Two upright rails guide a lifting carriage inside a sheet steel mast; 600 a year. Work from the mast's centre line and from the inner face of its 3 mm rear lips. M5 x 10 screws come through each lip 88 mm from the centre line; the first is 80 mm above the rail's lower end, with four more at 315 mm spacing. The lower end butts on another rail that continues the track. A plate closes the mast 1,426 mm above the joint.

A track roller, 19 mm across, runs from 73 to 84 mm out, with its axis 19.3 mm ahead of the lip. It presses forward or backward with up to 630 N. Plastic sliders 18.4 mm thick, on the same line, reach 93.8 mm out and need a side face to run on. You have from 73.5 to 107 mm sideways, and 50 mm forward of the lip.

Roller and slider share one line, so one groove can guide both ways. That constant section, 1.42 m long, suits an extrusion: 6063-T6, sawn to length and drilled, with the running faces straight from the die.

The groove is 19.4 mm wide, which leaves the roller 0.4 mm, and 20 mm deep, so its floor at 94 mm passes the slider with 0.2 mm of play. The whole section is 28 x 35 mm.

The front wall is 6 mm thick. The roller bears 15 mm from its root; spread over 30 mm of rail, 630 N gives 630 x 15 / (30 x 6² / 6) = 53 MPa, where the alloy yields at about 170. The rear wall is 9.6 mm, because it holds the threads: an M5 x 10 screw enters 7 mm and stays out of the groove.

The rail is 1,420 mm long, 6 mm short of the plate. Its five holes are symmetrical about the middle, so one piece serves left and right.

The model, in CadQuery:

```python
"""High rail: x from the mast's centre line, y to the rear with the lip's inner face at y = 119, z up from the middle of the rail's length."""

import cadquery as cq


def steps(*spans):
    """Numbers from the first to the last, in so many even steps for each span: start, count, end, count, end ..."""
    return [a + (b - a) * k / n for a, n, b in zip(spans[0::2], spans[1::2], spans[2::2]) for k in range(n)] + [spans[-1]]


MAST_Y = (-35, 122)
MAST_T = 3
MAST_SEAM = 680
RAIL_X, RAIL_FRONT, GROOVE_Y, GROOVE_X, RAIL_SCREW = (74, 102), 84, (90, 109.4), 94, 88
RAIL_TOP, RAIL_END = 2100, 80
HIGH_RAIL_SCREWS = steps(MAST_SEAM + RAIL_END, 4, RAIL_TOP - RAIL_END)


def rail(low, high, screws):
    """A length of the extruded guide rail, about its middle."""
    (inner, outer), rear, middle = RAIL_X, MAST_Y[1] - MAST_T, (low + high) / 2
    return (
        cq.Workplane("XY")
        .polyline([(inner, RAIL_FRONT), (outer, RAIL_FRONT), (outer, rear), (inner, rear), (inner, GROOVE_Y[1]), (GROOVE_X, GROOVE_Y[1]), (GROOVE_X, GROOVE_Y[0]), (inner, GROOVE_Y[0])])
        .close()
        .extrude((high - low) / 2, both=True)
        .copyWorkplane(cq.Workplane("XZ", origin=(0, rear, 0)))
        .pushPoints([(RAIL_SCREW, z - middle) for z in screws])
        .circle(5 / 2)
        .cutBlind(rear - GROOVE_Y[1])
    )


result = rail(MAST_SEAM, RAIL_TOP, HIGH_RAIL_SCREWS)
```
